An electronics box of about 1.5 kg has to be carried on the side of a robot's cast column, which swings and stops hard. Design the piece between them. Measure from the box's centre, x across and y up. The box's back is 150 by 100 mm. Its four M4 screws come from inside at (±46, ±30) and reach 4 mm past the back; a fitter opens the box to reach them. The column offers three machined pads in one plane, with M6 threads at (−86, 36), (−86, −30) and (108, −60). The piece goes on before the box, but its own screws should stay reachable afterwards. Weld fume and spatter around. One per robot, 400 a year.

All three threads lie outside the box's outline, so a flat plate can bridge them and leave its screws reachable with the box in place. Three points also can't rock on the casting.

The plate is laser-cut S235, 216 by 120 mm with 6 mm corners, running from x −98 to 118 and y −68 to 52. Its thickness follows from the box's screws. They reach 4 mm, so a 4 mm plate uses their full length and nothing sticks out behind. That gives nearly six turns of M4 thread in steel, ample for 1.5 kg. The holes are tapped straight into the plate, which saves nuts that nobody could hold from behind. The M6 screws pass through 6.6 mm clearance holes, and paint covers the cut steel.

CAD program (CadQuery, mm):

```python
"""Box plate."""

import cadquery as cq

CLEARANCE = {3: 3.4, 4: 4.5, 5: 5.5, 6: 6.6, 8: 9, 10: 11, 12: 13.5, 16: 17.5, 20: 22}


def corners(u, v):
    return [(u, v), (-u, v), (-u, -v), (u, -v)]


BOX_PLATE_T = 4
BOX_PLATE = (-98, 118, -68, 52)
BOX_PLATE_BOLTS = [(-86, 36), (-86, -30), (108, -60)]
BOX_PLATE_BOLT_SIZE = 6
BOX_BOLTS = corners(46, 30)
BOX_BOLT_SIZE = 4

u0, u1, v0, v1 = BOX_PLATE

plate = (
    cq.Workplane("XY")
    .box(u1 - u0, v1 - v0, BOX_PLATE_T, centered=(True, True, False))
    .translate(((u0 + u1) / 2, (v0 + v1) / 2, 0))
    .edges("|Z")
    .fillet(6)
)

# Clearance holes
plate = plate.cut(
    cq.Workplane("XY")
    .pushPoints(BOX_PLATE_BOLTS)
    .circle(CLEARANCE[BOX_PLATE_BOLT_SIZE] / 2)
    .extrude(BOX_PLATE_T)
)

# Tapped holes
plate = plate.cut(
    cq.Workplane("XY")
    .pushPoints(BOX_BOLTS)
    .circle(BOX_BOLT_SIZE / 2)
    .extrude(BOX_PLATE_T)
)

result = plate
```
